The beam joins a gripper's actuator to its finger rail, with z = 0 on the actuator's 59 mm flange, which has six M3 threads at radius 24.5 from 0°, a dowel at 90° and a spigot 40.9 across and 8.6 high with a 37 mm bearing to shut in at its top. The rail, 7 wide and 156 long, lies along x at z = 17 with M2 screws at x = ±37.5, ±52.5 and ±67.5; each carriage, 17 wide, can load it with 3.9 N m, and a crank of 35.7 radius, with two opposite ears, sweeps below it from z = 9.9, between 31° and 139° to the rail, and must stop at 31° with about 210 N. A flat lead enters through a 6.5 tube at (31.2, -10.7) and rolls along y = -7.3 at z = 5.5 to x = 71; fingers pass at z = 26, and 300 are made a year.

The rail needs two level seats with a crank turning between them. At 300 a year that means milling from 6061 plate, with both seats cut in one pass.

The outline is a 62 mm disc with arms 26 wide, blended at R25. The arms are 9.5 thick, pocketed from below for lightness to floors of 2 mm, and of 1.1 under the lead's channel. A 41 bore fits the spigot, and a lip with a 33 hole shuts the bearing in.

The seats start at x = ±34.5, within the crank's radius but clear of its ears, which turn only between 31° and 139°. A ledge 0.8 high along one edge gives the rail a line to be pushed against. End walls 1.5 thick close over the rail's ends and bring the length to 160.

One side wall, 1.8 thick and 23.5 high, guards each arm and stays 2.5 below the fingers. A solid block beside one seat meets the crank's flank at 31°, so the stop load stays out of the rail. The lead lies in a 5.8 wide channel.

CAD program (build123d, mm):

```python
"""Beam."""

from math import acos, atan2, cos, degrees, hypot, radians, sin, sqrt
from build123d import *

LEAD = 0.4  # lead-in of bores, spigots and shaft ends
PITCH = {1.6: 0.35, 2: 0.4, 2.5: 0.45, 3: 0.5, 4: 0.7}
CLEAR = {1.6: 1.8, 2: 2.2, 2.5: 2.9, 3: 3.4}
LEAD_ANGLE = -19  # where the lead's tube stands, round the disc's centre
COVER_R = 33
COVER_SOCKET = 2
COVER_SOCKET_D = 6.6
SPIGOT_D = 41
FLANGE_SCREW_R = 24.5
RELIEF_W = 5.6
RELIEF_ARC = 28
BEAM_L, BEAM_W, BEAM_T, FLANGE_D, BLEND_R = 160, 26, 9.5, 62, 25
WALL_T, END_T, WALL_H, WALL_X, CORNER_R, INSIDE_R = 1.8, 1.5, 23.5, 26.5, 3, 2.7
SEAT_X, SEAT_H = 34.5, 17
BEAM_BORE_H, BEAM_LIP = 8.7, 33  # the lip shuts the bearing in
DATUM_W, DATUM_H, DATUM_END = 1.2, 0.8, 70  # the ledge that the rail is pushed against
STOP_SPAN, STOP_Y = (0.5, 0.78), 4  # the block that stops the crank: where it meets the ear's flank, and its near side
FLANGE_SCREW_BORE, FLANGE_SCREW_SEAT, FLANGE_SCREW_EDGE = 6.2, 7.5, 0.3
SPARE_XS, SPARE_Y = (47, 60, 64, 71), 10.2
ARM_POCKET_X, ARM_POCKET_Y, ARM_POCKET_H = (30.5, 41, 78), (-11, -4, 7.7), 7.5
CHANNEL_Y, CHANNEL_W, CHANNEL_END, CHANNEL_Z, CHANNEL_FLOOR, WELL_Z = -8.1, 5.8, 69.5, 5.5, 1.1, 1.5  # for the sensor lead's loop
RAIL_W = 7
RAIL_PITCH = 15
RAIL_SCREW_XS = [RAIL_PITCH * (k + 0.5) for k in (2, 3, 4)]
CRANK_R = 30.5
CRANK_ANGLE = 32
LINK_L = 40.5
PIVOT_Y = 15.5
JAW_OVER = 0.3
DISC_D = 40
EAR_TIP_R = 5.2
EAR_ROOT_W = 17.6


def polar(r, angle):
    return r * cos(radians(angle)), r * sin(radians(angle))


def slider_x(angle):
    """Place of a jaw's pivot when the crank stands at this angle to the rail."""
    x, y = polar(CRANK_R, angle)
    return x + sqrt(LINK_L**2 - (y - PIVOT_Y) ** 2)


def crank_angle(x):
    """The crank's angle when the jaw's pivot stands at x."""
    reach = hypot(x, PIVOT_Y)
    return degrees(atan2(PIVOT_Y, x) + acos((CRANK_R**2 + reach**2 - LINK_L**2) / (2 * CRANK_R * reach)))


JAW_X = slider_x(CRANK_ANGLE)
CRANK_OVER = crank_angle(JAW_X + JAW_OVER) - CRANK_ANGLE
COVER_AT = polar(COVER_R, LEAD_ANGLE)
FLANGE_SCREWS = [polar(FLANGE_SCREW_R, 60 * k) for k in range(6)]
FLANGE_DOWEL = polar(FLANGE_SCREW_R, 90)
RAIL_SCREWS = [(side * x, 0) for side in (1, -1) for x in RAIL_SCREW_XS]
SPARE_HOLES = [(side * x, side * SPARE_Y) for side in (1, -1) for x in SPARE_XS]
RAIL_SCREW_DEPTH = (4.3, 5.5)
SPARE_DEPTH = (4, 5.2)
DOWEL_SLIP = 2.05
DOWEL_SLIP_DEPTH = 3.4
UP, DOWN = (Align.CENTER, Align.CENTER, Align.MIN), (Align.CENTER, Align.CENTER, Align.MAX)


def broken(points):
    """The corners of a half section, with its chamfers."""
    corners = []
    for before, (r, z, *size), after in zip(points[-1:] + points, points, points[1:] + points[:1]):
        for other in (before, after) if size else ():
            step = size[0] / hypot(other[0] - r, other[1] - z)
            corners.append((r + (other[0] - r) * step, z + (other[1] - z) * step))
        if not size:
            corners.append((r, z))
    return corners


def half_section(points):
    with BuildSketch(Plane.XZ) as section:
        Polygon(*broken(points), align=None)
    return section.sketch


def at(points, z):
    return Locations(*[(x, y, z) for x, y in points])


def sink(d, depth, way=DOWN):
    """A flat-ended hole from the current locations."""
    Cylinder(d / 2, depth, align=way, mode=Mode.SUBTRACT)


def tapped(d, depths, way=DOWN):
    sink(d, depths[0], way)
    sink(d - PITCH[d], depths[1], way)


def corners_near(sketch, *points):
    return [min(sketch.vertices(), key=lambda v: hypot(v.X - x, v.Y - y)) for x, y in points]


def lifted(sketch, z):
    return sketch.moved(Location((0, 0, z)))


def arc_slots(r, width, arc, angles):
    with BuildSketch() as slots:
        for a in angles:
            SlotArc(Edge.make_circle(r, start_angle=a - arc / 2, end_angle=a + arc / 2), width)
    return slots.sketch


def reliefs():
    return arc_slots(FLANGE_SCREW_R + 0.2, RELIEF_W, RELIEF_ARC, (30, 150, 210, 270, 330))


def beam_outline():
    x, y = BEAM_L / 2, BEAM_W / 2
    waist = sqrt((FLANGE_D / 2) ** 2 - y**2)
    with BuildSketch() as outline:
        Rectangle(BEAM_L, BEAM_W)
        Circle(FLANGE_D / 2)
        fillet(corners_near(outline, (waist, y), (waist, -y), (-waist, y), (-waist, -y)), BLEND_R)
        fillet(corners_near(outline, (x, -y), (-x, y)), CORNER_R)
        fillet(corners_near(outline, (x, y), (-x, -y)), 1)
    return outline.sketch


def ear_flank():
    """Root and tip of the straight flank that leads when the crank opens the jaws."""
    root = sqrt((DISC_D / 2) ** 2 - (EAR_ROOT_W / 2) ** 2)
    reach = hypot(CRANK_R - root, EAR_ROOT_W / 2)
    tip_x, tip_y = polar(EAR_TIP_R, degrees(atan2(EAR_ROOT_W / 2, root - CRANK_R) - acos(EAR_TIP_R / reach)))
    return Vector(root, -EAR_ROOT_W / 2), Vector(CRANK_R + tip_x, -tip_y)


def beam_walls(seats):
    """The two side and end walls, with or without the rail seats and the crank's stop."""
    x, y, inside, seat_y = BEAM_L / 2, BEAM_W / 2, BEAM_L / 2 - END_T, RAIL_W / 2 + DATUM_W
    with BuildSketch() as walls:
        for side in (1, -1):
            corners = [(WALL_X, -y), (x, -y), (x, y), (inside, y), (inside, WALL_T - y), (WALL_X, WALL_T - y)]
            Polygon(*[(side * u, side * v) for u, v in corners], align=None)
            fillet(corners_near(walls, (side * x, -side * y)), CORNER_R)
            fillet(corners_near(walls, (side * x, side * y)), 1)
            fillet(corners_near(walls, (side * inside, side * (WALL_T - y))), INSIDE_R)
            if seats:
                with Locations((side * (SEAT_X + inside) / 2, DATUM_W / 2)):
                    Rectangle(inside - SEAT_X, RAIL_W + DATUM_W)
                fillet(corners_near(walls, (side * inside, -RAIL_W / 2), (side * inside, seat_y)), INSIDE_R)
        if seats:
            root, tip = ear_flank()
            near, far = ((root + (tip - root) * part).rotate(Axis.Z, CRANK_ANGLE + CRANK_OVER) for part in STOP_SPAN)
            heel, back = (near.X + near.Y - STOP_Y, STOP_Y), SEAT_X + INSIDE_R
            Polygon((near.X, near.Y), heel, (back, STOP_Y), (back, far.Y), (far.X, far.Y), align=None)
            fillet(corners_near(walls, (SEAT_X, STOP_Y), (back, seat_y)), INSIDE_R)
    return walls.sketch


def datum_ledges():
    with BuildSketch() as ledges:
        with Locations(*[(side * (SEAT_X + DATUM_END) / 2, (RAIL_W + DATUM_W) / 2) for side in (1, -1)]):
            Rectangle(DATUM_END - SEAT_X, DATUM_W)
    return ledges.sketch


def arm_pockets(deep):
    """Under each arm, stepping round the lead's tube; under the sensor lead's channel only the shallow part is cut."""
    (x0, x1, x2), (y0, y1, y2) = ARM_POCKET_X, ARM_POCKET_Y
    stepped = [(x0, y1), (x1, y1), (x1, y0), (x2, y0), (x2, y2), (x0, y2)]
    with BuildSketch() as pockets:
        Polygon(*([(x0, y1), (x2, y1), (x2, y2), (x0, y2)] if deep else stepped), align=None)
        if deep:
            Polygon(*stepped, rotation=180, align=None)
        fillet(pockets.vertices(), INSIDE_R)
    return pockets.sketch


def lead_channel():
    with BuildSketch() as channel:
        with Locations(((COVER_AT[0] + CHANNEL_END) / 2, CHANNEL_Y)):
            SlotCenterToCenter(CHANNEL_END - COVER_AT[0], CHANNEL_W)
    return channel.sketch


with BuildPart() as beam:
    extrude(beam_outline(), BEAM_T)
    extrude(beam_walls(seats=True), SEAT_H)
    extrude(beam_walls(seats=False), WALL_H)
    extrude(lifted(datum_ledges(), SEAT_H), DATUM_H)
    extrude(arm_pockets(deep=True) + reliefs(), ARM_POCKET_H, dir=(0, 0, 1), mode=Mode.SUBTRACT)
    extrude(arm_pockets(deep=False), CHANNEL_Z - CHANNEL_FLOOR, mode=Mode.SUBTRACT)
    revolve(half_section([(0, 0), (SPIGOT_D / 2 + LEAD, 0), (SPIGOT_D / 2, LEAD), (SPIGOT_D / 2, BEAM_BORE_H), (0, BEAM_BORE_H)]), Axis.Z, mode=Mode.SUBTRACT)
    sink(BEAM_LIP, BEAM_T, UP)
    with at(FLANGE_SCREWS, BEAM_T):
        sink(CLEAR[3], BEAM_T)
        sink(FLANGE_SCREW_BORE, BEAM_T - FLANGE_SCREW_SEAT)
        Cone(FLANGE_SCREW_BORE / 2, FLANGE_SCREW_BORE / 2 + FLANGE_SCREW_EDGE, FLANGE_SCREW_EDGE, align=DOWN, mode=Mode.SUBTRACT)
    with at([FLANGE_DOWEL], 0):
        sink(DOWEL_SLIP, DOWEL_SLIP_DEPTH, UP)
    with at(RAIL_SCREWS, SEAT_H):
        tapped(2, RAIL_SCREW_DEPTH)
    with at(SPARE_HOLES, BEAM_T):
        tapped(2, SPARE_DEPTH)
    with at([COVER_AT], 0):
        sink(COVER_SOCKET_D, COVER_SOCKET, UP)
    extrude(lifted(lead_channel(), CHANNEL_Z), BEAM_T, mode=Mode.SUBTRACT)
    with at([(COVER_AT[0], CHANNEL_Y)], WELL_Z):
        sink(CHANNEL_W, BEAM_T, UP)

result = beam.part
```
